The outer shell of a robotic mower floats on four sprung posts, and this part is the top of each: the shell snaps onto it and can be pulled off again. Measured down from the centre of the snap joint, a rubber socket holds a ball of 10 mm and tilts 9 degrees, its lip closing to about 8.6 mm across at 2.6 mm. A coil spring with a 10 mm bore ends at 13 mm, and a rubber boot with a cuff of 14.2 mm bore covers 10 to 13 mm. A 2.9 mm thread-forming screw comes up the axis to 8.5 mm and limits the pull. If somebody lifts the mower by its shell, one post may see 50 N. Rain and clippings are normal; 80,000 are needed a year.

A ball of 10 mm gives the socket its snap and lets it tilt. Below it the neck is 6 mm thick, which leaves 1.3 mm to the socket's lip, enough for 9 degrees.

Under the neck a flange of 15 mm stretches the boot's 14.2 mm cuff and seals it. The same flange sits on the spring. A spigot of 10.09 mm presses into the spring's 10 mm bore, and its chamfered end finds the coil.

The limiting screw forms its thread in a cored hole, which it enters by about 9 mm. At 50 N the neck, 25 mm² beside the hole, sees 2 MPa, so handling and knocks matter more than pull. PA6 with 30 % glass is tough enough for them and holds a formed thread.

Ball and flange are undercuts along the axis, so the mould parts through the axis, with one core pin from each end. The pin in the ball keeps its wall even, so that it doesn't sink out of round.

The part in build123d (millimetres):

```python
"""Post head. About the middle of its ball."""

import math
from build123d import *

LID_Z = 156
BALL_Z = LID_Z + 33


def lean(height, draft):
    return abs(height) * math.tan(math.radians(draft))


def outline(corners, inset=0, place=lambda u, v: (u, v, 0)):
    """A wire through corners (u, v, radius), set in by inset."""
    points = [Vector(*c[:2]) for c in corners]
    hand = math.copysign(1, sum(a.cross(b).Z for a, b in zip(points, points[1:] + points[:1])))
    runs = []
    for k, p in enumerate(points):
        a, b = (p - points[k - 1]).normalized(), (points[(k + 1) % len(points)] - p).normalized()
        turn = math.atan2(a.cross(b).Z, a.dot(b))
        p = p + Vector(0, 0, hand).cross(a + b) * (inset / (1 + a.dot(b)))
        r = corners[k][2] and max(corners[k][2] - inset * hand * math.copysign(1, turn), 0.3)
        back = r * math.tan(abs(turn) / 2)
        runs.append([p - a * back, p + (b - a).normalized() * (r / math.cos(turn / 2) - r), p + b * back] if r else [p])
    runs, edges = [[Vector(place(p.X, p.Y)) for p in run] for run in runs], []
    for run, ahead in zip(runs, runs[1:] + runs[:1]):
        if len(run) > 1:
            edges.append(Edge.make_three_point_arc(*run))
        edges.append(Edge.make_line(run[-1], ahead[0]))
    return Wire(edges)


def spun(profile):
    """A profile (r, z) or (r, z, corner radius), turned about z."""
    return Solid.revolve(Face(outline([(*p, 0)[:3] for p in profile], 0, lambda u, v: (u, 0, v))), 360, Axis.Z)


def peg(d, z0, z1, draft=1):
    """A round of diameter d at z0, narrowing toward z1 by the draft."""
    return spun([(0, z0), (d / 2, z0), (d / 2 - lean(z1 - z0, draft), z1), (0, z1)])


def pilot(screw_d, z0, z1):
    """The cored hole for a thread-forming screw, from its mouth at z0."""
    way, r = math.copysign(1, z1 - z0), 0.4 * screw_d
    return spun([(0, z0 - way), (r + 0.4, z0 - way), (r + 0.4, z0), (r, z0 + way * 0.6), (r - lean(z1 - z0, 0.5), z1), (0, z1)])


POST_BORE = 10
POST_SPRING = (5, 20)
BALL_D = 10

seat = LID_Z + POST_SPRING[1] - BALL_Z
with BuildPart() as head:
    Sphere(BALL_D / 2)
    add(spun([(0, -3), (3, -3), (3, seat + 5), (7.5, seat + 3), (7.5, seat + 0.1), (POST_BORE / 2 + 0.045, seat), (POST_BORE / 2 + 0.045, seat - 4), (POST_BORE / 2 - 0.5, seat - 4.6), (0, seat - 4.6)]))
    add([pilot(2.9, seat - 4.6, seat + 6.5), peg(4, BALL_D, -2, 1.5)], mode=Mode.SUBTRACT)

result = head.part
```
